Seven places between the frame sides of our spraying helicopter need a bar to hang things on, and I want one bar for all of them: 2,100 a year.

The sides' inner faces are 70 mm apart. At each place a side has two M3 clearance holes, 9 mm apart. Measured from the bar's middle toward the sides, the battery tray, the rubber buffers of pump and electronics, and the power socket take M3 screws at 27 mm on both sides. The speed controller takes them at 14 mm. Some are fixed from above and some from below, and two bars carry the tray above and the controller below.

The worst place is the front bar of the battery tray, with about 70 N pressing down in a 2 g landing. The bars also keep the sides apart and parallel. They get wet with crop chemicals.

One bar for seven places has to work either way up, so it is the same from above and below. It is 6061, 70 mm long, 16 wide and 8 thick, milled from both sides.

Two M3 threads in each end, 9 mm apart at half the thickness, stop it from turning between the frame sides. Four M3 threads run right through at 14 and 27 mm from the middle, so a screw can enter from either face.

A slot of 18 × 9 mm through the middle takes out weight. Even if all 70 N pressed on its middle, the bar would bend with 70 × 70 / 4 = 1,225 N mm. The two 3.5 mm strips beside the slot would see about 16 MPa, so the strips are sized for milling and not for strength.

The model, in OpenSCAD:

```openscad
// Cross bar.

$fn = 96;

TAPPED = 10;  // depth of a blind M3 or M4 hole
FRAME_W = 70;  // between the sides
HALF_W = FRAME_W / 2;
// cross bars, and their holes from the middle
BAR_W = 16;
BAR_T = 8;
BAR_SCREWS = [-4.5, 4.5];
BAR_OUTER = 27;
BAR_INNER = 14;
BOTH = [-1, 1];
EPS = 0.01;


module slot(length, width) {
    hull()
        for (s = BOTH)
            translate([0, s * (length - width) / 2])
                circle(d = width);
}


// The M3 holes in both ends of a block that stands between the frame sides.
module side_holes(xs, z) {
    for (s = BOTH, x = xs)
        translate([x, s * HALF_W, z])
            rotate([s * 90, 0, 0])
                translate([0, 0, -EPS])
                    cylinder(d = 3, h = TAPPED + EPS);
}


difference() {
    cube([BAR_W, FRAME_W, BAR_T], center = true);
    linear_extrude(2 * BAR_T, center = true)
        slot(18, 9);
    for (y = [BAR_INNER, BAR_OUTER], s = BOTH)
        translate([0, s * y, 0])
            cylinder(d = 3, h = BAR_T + 2 * EPS, center = true);
    side_holes(BAR_SCREWS, 0);
}
```
